Where a lopper's flat steel shank enters its tubular handle, a collar must hide the joint and its rivets.

Datum: the collar's front end at x = 0, on the tube's axis, tube toward -x.

- Tube: oval, 29 x 17 mm, from x = -3.7 mm; a plastic packing flange, 0.3 mm smaller all round, reaches -2.5 mm.
- Shank: 5 mm thick and up to 27 mm wide, through the front end.
- Two rivets cross the 17 mm depth at x = -11 and -21.5 mm. Their ends stand 1 mm above the tube, top and bottom, and are up to 7.5 mm across.
- The collar is threaded on first and waits forward on the shank during riveting. It then slides back by hand and must stay there without tools or glue.
- No cutting load; knocks, rain, -10 to 40 °C.
- 100,000 a year.

Sliding on last and holding by itself suggests a snap fit, and PP takes the small stretch. The ferrule is moulded as a cup, 34.2 x 23.2 mm at the front, with a slot of 27.2 x 5.2 mm in its end for the shank.

Two channels inside, 8.5 mm wide, pass over the rivet ends. In each a barb stands 0.3 mm into the path and drops behind the first rivet. Windows in the end wall let the mould form the barbs without moving cores.

Four slim ribs are pressed flat by 0.07 mm on the tube. They stop rattle and take up its size scatter, while the wall between them stays 0.1 mm clear. The socket is drafted to leave the core. The end wall, 2.5 mm thick, comes to rest against the packing. The rear rim is cut to a curve.

The part in CadQuery (millimetres):

```python
"""Ferrule. Its slot lets it stand forward on the shank while the rivets are set; two channels then pass over them, and snap behind the first."""

from math import cos, hypot, radians, sin, tan
import cadquery as cq


PLATE = 5
PLAY = 0.2
SHANK_W = 27
TANG_RIVETS = (-11, -21.5)
RIVET_D = 4
RIVET_HEAD = 7.5
RIVET_H = 1
INNER = (29, 17)
DRAFT = 0.5
CRUSH = 0.15
FERRULE_CRUSH = 0.07
RIB_GAP, LEAD_IN = 0.1, 4  # the wall between the ribs stays clear of the tube
FERRULE, FERRULE_END, FERRULE_RIM = (34.2, 23.2), 2.5, ((-34.5, 20), (-26.3, 0), (-24.7, -20))
BARB, BARB_X = 0.3, TANG_RIVETS[0] - RIVET_HEAD / 2 - PLAY  # the ferrule's catch behind the first rivet


def oval(size, start, end, grown, taper):
    """An oval bar along x, grown all round, which widens from start to end by its taper."""
    a, b = size[0] / 2 + grown, size[1] / 2 + grown
    more = abs(end - start) * tan(radians(taper))
    return (
        cq.Workplane("YZ", origin=(start, 0, 0))
        .ellipse(a, b)
        .workplane(offset=end - start)
        .ellipse(a + more, b + more)
        .loft()
    )


def beyond(arc, x):
    """All that lies between an arc through three points of the plan and the given x."""
    return (
        cq.Workplane("XY")
        .moveTo(*arc[0])
        .threePointArc(arc[1], arc[2])
        .lineTo(x, arc[2][1])
        .lineTo(x, arc[0][1])
        .close()
        .extrude(30, both=True)
    )


def round_oval(size, angles, out):
    """Points round an oval, which stand so far outside it."""
    a, b = size[0] / 2, size[1] / 2
    points = []
    for angle in angles:
        c, s = cos(radians(angle)), sin(radians(angle))
        length = hypot(b * c, a * s)
        points.append((a * c + out * b * c / length, b * s + out * a * s / length))
    return points


def crush_ribs(size, floor, mouth, angles, radius, crush):
    """Round ribs along a drafted socket, which grip an oval tube of that size and lead it in at the mouth."""
    way = 1 if mouth > floor else -1
    return (
        cq.Workplane("YZ", origin=(floor, 0, 0))
        .pushPoints(round_oval(size, angles, radius - crush))
        .circle(radius)
        .extrude(mouth - floor)
        .cut(oval(size, mouth - way * LEAD_IN, mouth + way, -2 * CRUSH, 12))
    )


def ferrule_windows():
    """Two windows in the ferrule's end, over which its barbs are moulded."""
    length = 1 - BARB_X
    width, height = RIVET_D, 2 * RIVET_H + 0.4
    more = 2 * length * tan(radians(DRAFT + 0.1))
    window = (
        cq.Workplane("YZ", origin=(BARB_X, 0, INNER[1] / 2))
        .rect(width, height)
        .workplane(offset=length)
        .rect(width + more, height + more)
        .loft()
    )
    return window.union(window.mirror("XY"))


def rivet_channel(width, height, radius, length):
    """A rounded channel from the ferrule's end towards its mouth, which widens by its draft."""
    more = length * tan(radians(DRAFT + 0.1))
    start = cq.Sketch().rect(width, height).vertices().fillet(radius)
    end = cq.Sketch().rect(width + 2 * more, height + 2 * more).vertices().fillet(radius + more)
    return (
        cq.Workplane("YZ", origin=(-FERRULE_END, 0, 0))
        .placeSketch(start, end.moved(cq.Location(cq.Vector(0, 0, -length))))
        .loft()
    )


roof = INNER[1] / 2 + RIVET_H
barb = (
    cq.Workplane("XZ", origin=(BARB_X, 0, roof - BARB))
    .polyline([(0, 0), (0, 1), (-4, 1), (-0.5, 0.02)])
    .close()
    .extrude(RIVET_D / 2 - 0.2, both=True)
)
socket = (
    oval(INNER, -FERRULE_END, -41, RIB_GAP, DRAFT + 0.2)
    .cut(crush_ribs(INNER, -FERRULE_END, FERRULE_RIM[2][0], range(45, 360, 90), 0.8, FERRULE_CRUSH))
    .union(rivet_channel(RIVET_HEAD + 1, 2 * roof, 0.4, 38))
    .cut(barb)
    .cut(barb.mirror("XY"))
)
ferrule = (
    oval(FERRULE, 0, -40, 0, DRAFT + 0.1)
    .faces(">X")
    .edges()
    .fillet(2)
    .cut(socket)
    .cut(ferrule_windows())
    .cut(beyond(FERRULE_RIM, -45))
    .cut(cq.Workplane("XY").box(2 * FERRULE_END + 1, SHANK_W + PLAY, PLATE + PLAY))
)

result = ferrule
```
